- Needed: 200 a year of the plate that carries the propeller motor in an aircraft's nose.
- Datum: the shaft axis.
- The motor hangs behind the plate. Its face has four M4 threads on a 30 mm circle, at 45° to level. Its body is 50 mm across, and a 10 mm shaft passes forward through the plate.
- The nose has four M4 threaded inserts on an 88 mm circle, also at 45°, on a flat face behind the plate. This face has a 76 mm opening about the axis.
- Room: a circle of 110 mm about the axis.
- Loads: 60 N thrust, 2 N m peak torque, and about 140 N across the shaft in a hard landing.
- The motor gets warm and needs air from ahead to flow past its body.

The plate takes small forces, but it must stay flat and carry heat from the motor. Aluminium does both, where plywood or nylon would insulate the motor's face. It is a disc of 3 mm 6061-T6, 104 mm across, laser-cut, tumbled and anodised. It weighs about 60 g.

Peak torque puts 2 / (4 × 0.015) = 33 N on each motor screw, so M4 has plenty in hand. All eight screw holes are 4.5 mm, which lets the motor be centred before tightening. The middle hole is 14 mm and leaves 2 mm round the shaft.

Four 16 mm holes stand on a 60 mm circle, between the screws. They reach from 22 to 38 mm out. The motor's body ends at 25 mm, so most of each hole stays open and air flows along its outside. At least 11 mm of metal remains between them and the nearest screw holes.

The part in OpenSCAD (millimetres):

```openscad
// Firewall.

$fn = 180;

FIREWALL_T = 3;
FIREWALL_D = 104;
FIREWALL_BOLTS = 44;
MOTOR_BOLTS = 15;

eps = 0.01;

module around(radius, count, start = 0) {
    for (k = [0 : count - 1])
        rotate([0, 0, start + 360 * k / count])
            translate([radius, 0, 0])
                children();
}

module hole(d) {
    translate([0, 0, -eps])
        cylinder(h = FIREWALL_T + 2 * eps, d = d);
}

difference() {
    cylinder(h = FIREWALL_T, d = FIREWALL_D);
    hole(14);
    around(FIREWALL_BOLTS, 4, 45) hole(4.5);
    around(MOTOR_BOLTS, 4, 45) hole(4.5);
    around(30, 4) hole(16);  // cooling air
}
```
